Where a drone's leg meets its landing skid, a joint is needed. Four go on each craft, 1,200 a year.

- The skid is a thin-walled tube, 10 mm outside, running straight through. Take its axis as the datum.
- The leg is a thin-walled tube, 16 mm outside, square to the skid. Its end stands 7 mm from the skid's axis.
- Neither tube may be drilled here, and both must be held against sliding and turning.
- Along the skid, foam sleeves leave room from 14.5 mm on one side of the leg's axis to 17 mm on the other.
- The foam is 19 mm across and must touch the ground first.
- A hard landing sends about 120 N up the leg.
- Legs break in rental use, so staff must be able to free both tubes with small hand tools.
- Grass, grit and damp.

Both tubes have to be gripped without holes, so the joint is a clamp. A 1.2 mm slit runs from the skid's bore up through the leg's socket, and two M2.5 bolts, one on each side of the leg, draw it shut on both tubes at once.

At 1,200 a year a moulding in PA6-GF30 pays, and the filled nylon is stiff enough to clamp yet can flex at the slit. The mould opens across the slit, with side cores for the two bores. Web and bosses have 1.5° of draft.

Walls are 2 mm round both tubes. The skid's sleeve is therefore 14 mm across, 2.5 mm inside the foam's surface on the ground side, which keeps it off flat ground. Another 2 mm of nylon lies between the skid and the leg's end and takes the landing push. The leg enters 21 mm deep.

The body is 28 mm long, inside the room between the sleeves. A 5.2 mm web, divided by the slit, ties socket to sleeve. The bolts pass 10.7 mm from the leg's axis, just clear of the tube, in bosses 14 mm long.

The part in build123d (millimetres):

```python
"""Skid tee."""

from build123d import *

M25_CLEAR = 2.7
LEG_D = 16
SKID_D = 10
TEE_L, TEE_SLEEVE_D, TEE_SOCKET_D, TEE_H, TEE_SEAT = 28, 14, 20, 28, 7
TEE_WING, TEE_WING_H, TEE_SLIT = 5.2, 17, 1.2
TEE_BOLT_Y, TEE_BOLT_Z, TEE_BOSS_D, TEE_BOSS_L, TEE_DRAFT = 10.7, 11, 6, 14, 1.5
UP = (Align.CENTER, Align.CENTER, Align.MIN)
CUT = Mode.SUBTRACT


def tee_body():
    """The tee's outside: the skid runs along y, the leg stands along z."""
    with BuildPart() as body:
        with Locations(Rot(X=90)):
            Cylinder(TEE_SLEEVE_D / 2, 2 * TEE_L)
        with BuildSketch(Plane.XZ):
            Polygon((0, 0), (TEE_SLEEVE_D / 2 - 1, 0), (TEE_SOCKET_D / 2, TEE_SEAT - 1), (TEE_SOCKET_D / 2, 2 * TEE_H), (0, 2 * TEE_H), align=None)
        revolve(axis=Axis.Z)
        with BuildSketch(Plane.YZ):
            Polygon((-TEE_L, 0), (TEE_L, 0), (TEE_L / 2, TEE_WING_H), (0, TEE_H), (-TEE_L / 2, TEE_WING_H), align=None)
        extrude(amount=TEE_WING / 2, both=True, taper=TEE_DRAFT)
        with BuildSketch(Plane.YZ), Locations((-TEE_BOLT_Y, TEE_BOLT_Z), (TEE_BOLT_Y, TEE_BOLT_Z)):
            Circle(TEE_BOSS_D / 2)
        extrude(amount=TEE_BOSS_L / 2, both=True, taper=TEE_DRAFT)
        with BuildSketch(Plane.YZ):
            Rectangle(TEE_L, 2 * TEE_H)
        extrude(amount=TEE_SOCKET_D, both=True, taper=TEE_DRAFT, mode=Mode.INTERSECT)
    return body.part


with BuildPart() as tee:
    add(tee_body())
    with Locations(Rot(X=90)):
        Cylinder(SKID_D / 2, 2 * TEE_L, mode=CUT)
    with Locations((0, 0, TEE_SEAT)):
        Cylinder(LEG_D / 2, TEE_H, align=UP, mode=CUT)
    Box(TEE_SLIT, 2 * TEE_L, 2 * TEE_H, align=UP, mode=CUT)  # the bolts draw this slit shut on leg and skid
    with Locations(*[Pos(0, side * TEE_BOLT_Y, TEE_BOLT_Z) * Rot(Y=90) for side in (-1, 1)]):
        Cylinder(M25_CLEAR / 2, 2 * TEE_BOSS_L, mode=CUT)

result = tee.part
```
